Three leads of a cleanroom robot end in plugs that the furnace's harness meets from below. Design the panel that holds them on the side of the robot's beam. Heights are for the robot lying on its foot.

- Beam: a flat face, 76 mm wide, with two M4 threads on one level, 40.5 mm apart. The one nearer the rear edge is 24.5 mm from it.
- Overhang: a plate 57.5 mm above the panel's upper face. A plug is 24 mm long and goes in from above with its lead attached.
- Plug bodies: 7, 10 and 14 mm square. Their latches add 3 mm in one direction and snap under sheet 1.9 mm thick. Each body stands 6 mm above the sheet.
- The harness needs a place for a cable tie, beyond the beam's rear edge.

It takes a hand's push and pull at each plug. 150 panels a year.

The latches settle the thickness, so this is 1.9 mm 304 sheet, laser cut with one bend. One 28 mm leg lies against the beam. The other stands out 28 mm and holds the plugs, so the harness can push up from below. The panel is 66 mm long, inside the beam's 76 mm.

The three openings are 7.2, 10.2 and 14.2 mm deep and 3 mm longer than that, so each plug fits only its own place. They are centred 17.5 mm from the beam, which keeps the largest clear of the bend and leaves 3.4 mm of sheet at the front edge.

The M4 holes lie 20 mm above the plugs' leg, over the 6 mm plug tops and beside the leads, so a driver reaches them with the plugs in. A lug cut from the leg against the beam reaches 23.5 mm past the panel's rear end, with a Ø3 hole for the harness tie. It takes the cable's pull off the latches.

The model, in CadQuery:

```python
"""Plug panel."""

import cadquery as cq

CLEAR = {2: 2.4, 2.5: 2.9, 3: 3.4, 4: 4.5, 5: 5.5, 6: 6.6, 8: 9}
PANEL_T = 1.9
PANEL_L = 66
PANEL_H = 28
PANEL_OUT = 28
PANEL_BOLTS = [(19.5, 20), (PANEL_L - 6, 20)]  # above the plugs, beside their leads
LUG = [(0, 11), (-12, 13), (-23.5, 18.5), (-21.5, 23.5), (-17.5, 25.5), (0, 25.5)]  # the furnace's harness is tied to this lug
LUG_HOLE = (-17, 20)
PLUG_OUT = 17.5
PLUG_PLAY = 0.2
PLUGS = {"home": (10, 7), "motor": (29, 10), "encoder": (50, 14)}  # place along the panel, size of the housing: no harness plug fits another one


def angle(a, b, t, plane):
    """The section of a sheet angle: legs a and b from the outside corner, bent at a radius of one thickness."""
    return (
        cq.Workplane(plane)
        .moveTo(2 * t, 0)
        .lineTo(a, 0)
        .lineTo(a, t)
        .lineTo(2 * t, t)
        .tangentArcPoint((t, 2 * t), relative=False)
        .lineTo(t, b)
        .lineTo(0, b)
        .lineTo(0, 2 * t)
        .tangentArcPoint((2 * t, 0), relative=False)
        .close()
    )


panel = angle(PANEL_OUT, PANEL_H, PANEL_T, cq.Plane((0, 0, -PANEL_T), (0, 1, 0), (1, 0, 0))).extrude(PANEL_L)
panel = panel.union(cq.Workplane("XZ").polyline(LUG).close().extrude(-PANEL_T))
panel = panel.cut(cq.Workplane("XZ").pushPoints(PANEL_BOLTS).circle(CLEAR[4] / 2).extrude(-PANEL_T))
panel = panel.cut(cq.Workplane("XZ").pushPoints([LUG_HOLE]).circle(3 / 2).extrude(-PANEL_T))
for x, size in PLUGS.values():
    panel = panel.cut(
        cq.Workplane("XY")
        .center(x, PLUG_OUT)
        .rect(size + 3 + PLUG_PLAY, size + PLUG_PLAY)
        .extrude(-PANEL_T)
    )

result = panel
```
